Between an actuator's body and its removable drive end we need a joint that stays on the body. z = 0 is the body's rear face.

- Body: four M4 threads, 7 mm deep, on a 25.5 mm square. A bearing housing of 28.97 mm stands out by 8.5 mm and is the centre for everything behind it.
- Drive end: its flange seats at z = 16. A spigot of 24.97 mm reaches 6 mm forwards and has two opposed 90° conical seats, left and right, at z = 13.2.
- A 2.5 mm dowel, 15 mm below the axis, sets the drive end's angle. It reaches 3 mm ahead of z = 16.

The drive end weighs about 0.4 kg, overhangs by 117 mm and reacts 0.12 N m. It must come off with small hand tools from the sides. Keep within 40 mm square. 3,000 a year.

The job is to centre one round part on another and to pull the joint shut from the sides. A slice of hollow 6063-T6 extrusion, 35 mm square and 16 mm long, arrives with its outline and most of its bore. It is anodised after machining.

Both bores are turned in one chucking, so they share an axis: 29 mm to a depth of 8.7 mm for the bearing housing, then 25 mm for the spigot.

Four M4 × 16 screws sit in counterbores 6 mm deep, below the joint face. They grip 10 mm of metal and reach 6 mm into the body.

An M3 thread enters from each side at z = 13. That is 0.2 mm ahead of the conical seats, so a cone-point screw bears on the front flank and draws the flange home. Releasing the drive end needs no access from behind.

The dowel hole is reamed 0.02 mm under size for a press fit. It has 1.25 mm of wall on each side.

The part in build123d (millimetres):

```python
"""Motor block."""

from math import dist, radians, tan
from build123d import *

EDGE = 0.3
PRESS = 0.02
CLEAR = {2: 2.4, 2.5: 2.9, 4: 4.5}  # ISO 273 medium
COUNTERBORE = {2: 4.2, 2.5: 5, 4: 7.4}
POINT = 118  # drill point
REAM_ROOM = 0.6
REAM_STOCK = 0.2
SET_M = 3
LOBE_SQ = 25.5
LOBE_M = 4
PILOT_D = 29
BLOCK_SQ = 35
BLOCK_CORNER = 2
BLOCK_L = 16
SIDE_SCREW_Z = 13
SIDE_SCREW_MOUTH = 3.4
BLOCK_SEAT = 8.7
BLOCK_GRIP = 10
SPIGOT_D = 25
DOWEL_D = 2.5
DOWEL_Y = -15
DOWEL_HOLE = 3.2
BLOCK_IN = [(PILOT_D, 0, EDGE), (PILOT_D, BLOCK_SEAT), (SPIGOT_D, BLOCK_SEAT), (SPIGOT_D, BLOCK_L, EDGE)]
UP = (Align.CENTER, Align.CENTER, Align.MIN)
CUT = Mode.SUBTRACT


def chamfered(corners):
    """The (diameter, z) points of a run of corners, with their chamfers worked out."""
    points = [corners[0][:2]]
    for before, (d, z, *size), after in zip(corners, corners[1:], corners[2:]):
        if not size:
            points.append((d, z))
            continue
        for to_d, to_z, *_ in (before, after):
            share = size[0] / dist((d / 2, z), (to_d / 2, to_z))
            points.append((d + (to_d - d) * share, z + (to_z - z) * share))
    return points + [corners[-1][:2]]


def half_section(outside, inside=None):
    """The sketch of a turned piece."""
    loop = outside + (inside or [(0, outside[0][1]), (0, outside[-1][1])])[::-1]
    with BuildSketch(Plane.XZ) as section:
        Polygon(*[(d / 2, z) for d, z in chamfered([loop[-1], *loop, loop[0]])[1:-1]], align=None)
    return section.sketch


def bore_section(inside):
    """The sketch of a stepped bore, whose end chamfers open outwards."""
    wide = 2 * BLOCK_SQ
    return half_section(chamfered([(wide, inside[0][1]), *inside, (wide, inside[-1][1])])[1:-1])


def point_length(d):
    return d / 2 / tan(radians(POINT / 2))


def drilled(d, depth):
    """A blind hole along +z of the current locations."""
    Cylinder(d / 2, depth, align=UP, mode=CUT)
    with Locations((0, 0, depth)):
        Cone(d / 2, 0, point_length(d), align=UP, mode=CUT)


def reamed(d, depth):
    drilled(round(d, 1) - REAM_STOCK, depth + REAM_ROOM)
    Cylinder(d / 2, depth, align=UP, mode=CUT)


def cut_square(side, corner):
    with BuildSketch() as outline:
        Rectangle(side, side)
        chamfer(outline.vertices(), corner)
    return outline.sketch


def square_of(side):
    return [(x * side / 2, y * side / 2) for x, y in ((1, 1), (-1, 1), (-1, -1), (1, -1))]


LOBES = square_of(LOBE_SQ)

with BuildPart() as block:
    extrude(cut_square(BLOCK_SQ, BLOCK_CORNER), BLOCK_L)
    revolve(bore_section(BLOCK_IN), Axis.Z, mode=CUT)
    with Locations((0, 0, BLOCK_L)), Locations(*LOBES):
        CounterBoreHole(CLEAR[LOBE_M] / 2, COUNTERBORE[LOBE_M] / 2, BLOCK_L - BLOCK_GRIP)
    with Locations(*[Plane((side * BLOCK_SQ / 2, 0, SIDE_SCREW_Z), z_dir=(side, 0, 0)) for side in (1, -1)]):
        CounterSinkHole(SET_M / 2, SIDE_SCREW_MOUTH / 2, BLOCK_SQ / 2, 90)
    with Locations(Plane((0, DOWEL_Y, BLOCK_L), z_dir=(0, 0, -1))):
        reamed(DOWEL_D - PRESS, DOWEL_HOLE)

result = block.part
```
